Behind the coils, this part closes the mouth of a stator slot and keeps the wires from the steel and from the rotor. The core is 75 mm long, and the slot's insulation stands out 3 mm at each end. The mouth is 2.2 mm wide and opens into the slot at a radius of 26.2 mm; the bore is at 25 mm. From there the walls spread at 20° to each other, about teeth 5 mm wide, and are lined with 0.25 mm film that ends at the tooth tips. It is drawn in lengthwise together with the coil and later set in resin, at up to 130 °C. A motor has 18 slots, so 90,000 a year are needed.

A flat strip would leave a gap at each edge, just where the lining ends. I fold 0.25 mm PET film into a U instead, with its back to the mouth and its legs inside the lining.

- The back has a 2.11 mm radius. It bears on both corners of the mouth and dips only 0.3 mm into it, which leaves 0.9 mm to the bore.
- The fold is 160°, so the 2 mm legs spread with the slot's walls and lie flat on the lining.
- The legs reach a radius of 29.6 mm and overlap the lining's edge by 3.4 mm, a long path for any leakage current.
- At 81 mm it is as long as the lining, so the slot is closed all round to its ends.

The film is die-cut and folded hot over a mandrel.

The model, in CadQuery:

```python
"""Slot wedge. Its back bears on the tooth tips, and its legs run up inside the liner."""

import math
import cadquery as cq

SHEET_T = 0.5
SHEETS = 150
SLOTS = 18
TOOTH_W = 5
FILM_T, LINER_CUFF, WEDGE_R, WEDGE_LEG = 0.25, 3, 28, 2  # WEDGE_R: the centre of its fold
CORE_L, SLOT_PITCH = SHEETS * SHEET_T, 360 / SLOTS
WEDGE_ROUND = WEDGE_R * math.sin(math.radians(SLOT_PITCH / 2)) - TOOTH_W / 2 - FILM_T
LINER_L = CORE_L + 2 * LINER_CUFF


def polar(r, angle):
    return r * math.cos(math.radians(angle)), r * math.sin(math.radians(angle))


def folded(radius, fold, leg):
    """The section of film that is folded through an angle about the origin, with its legs toward -X."""
    reach = cq.Vector(*polar(leg, fold / 2 + 90))
    outer, inner = cq.Vector(*polar(radius, fold / 2)), cq.Vector(*polar(radius - FILM_T, fold / 2))
    side = [(p.x, p.y) for p in (outer, outer + reach, inner + reach, inner)]
    other = [(x, -y) for x, y in side]
    return (
        cq.Workplane("XY")
        .polyline(side)
        .threePointArc((radius - FILM_T, 0), other[-1])
        .lineTo(*other[2])
        .lineTo(*other[1])
        .lineTo(*other[0])
        .threePointArc((radius, 0), side[0])
        .close()
    )


WEDGE = (WEDGE_ROUND, 180 - SLOT_PITCH, WEDGE_LEG)

wedge = folded(*WEDGE).extrude(LINER_L)

result = wedge
```
